Hold the outer window pane in an oven door, and cover the cut edge of the door's sheet. That is the whole job of this part, and it should need no screws and no glue.

The door's face is 1.5 mm steel, painted, with an opening 245 x 217 mm and 33 mm corner radii. The pane is 4 mm toughened glass, 252 x 224 mm with 36.5 mm corners, so it is larger than the opening and sits behind it, on the same centre. It is put in from behind. A heat shield lies 19 mm behind the door's front face.

The pane gets too hot to touch, day after day, and the door is shut by hand many times a day. The front is in full view and is wiped with alcohol. 1,000 a year.

Steel and glass must be gripped without fasteners, hot, and the grip must stretch over both. Moulded silicone does that, and one closed ring has no joint to gape.

Its section has two grooves. The outer one takes the 1.5 mm sheet, with lips reaching 6 mm over it on both sides to hide the cut edge. The inner one, 4 mm wide, takes the pane, with 2 mm of rubber between glass and steel so that they never touch.

The lips on the pane differ on purpose. In front, 6.5 mm covers the glass edge. Behind, a lip 2 mm thick covers only 3 mm, so the pane can be pushed past it from the rear. The whole ring ends 9.5 mm behind the face, well clear of the shield.

The front edge is rounded to 2 mm for wiping. The thin lips also let the ring peel off its mould core.

The model, in OpenSCAD:

```openscad
// Window surround.

$fn = 180;

SHEET_T = 1.5;
WINDOW_W = 239;
WINDOW_H = 211;
WINDOW_R = 30;
SKIN_GROOVE = 3;
PANE_GROOVE = 6.5;
PANE_BACK = 7.5;
SURROUND = [[0, 2.5], [0, -3.5], [PANE_GROOVE, -3.5], [PANE_GROOVE, -PANE_BACK], [3.5, -PANE_BACK], [3.5, -9.5], [9, -9.5],
            [9, -SHEET_T], [SKIN_GROOVE, -SHEET_T], [SKIN_GROOVE, 0], [9, 0], [9, 2.5]];
w = WINDOW_W;
h = WINDOW_H;
r = WINDOW_R;
points = SURROUND;
rounded = 2;
eps = 0.01;

function arc(centre, radius, from, to, steps = 18) =
    [for (i = [0:steps])
        let (a = from + (to - from) * i / steps)
        centre + radius * [cos(a), sin(a)]];

// x runs outwards from the window's edge, y is the height
module section() {
    last = len(points) - 1;
    polygon(concat(
        arc(points[0] + [rounded, -rounded], rounded, 90, 180),
        [for (i = [1:last - 1]) points[i]],
        arc(points[last] - [rounded, rounded], rounded, 0, 90)
    ));
}

// straight length along y, running slightly into the corners
module side(distance, length) {
    translate([distance, length / 2 + eps, 0])
        rotate([90, 0, 0])
            linear_extrude(length + 2 * eps)
                section();
}

module corner() {
    translate([w / 2 - r, h / 2 - r, 0])
        rotate_extrude(angle = 90)
            translate([r, 0])
                section();
}

union() {
    for (a = [0, 180]) {
        rotate([0, 0, a]) side(w / 2, h - 2 * r);
        rotate([0, 0, a + 90]) side(h / 2, w - 2 * r);
    }
    for (mx = [0, 1], my = [0, 1])
        mirror([mx, 0, 0])
            mirror([0, my, 0])
                corner();
}
```
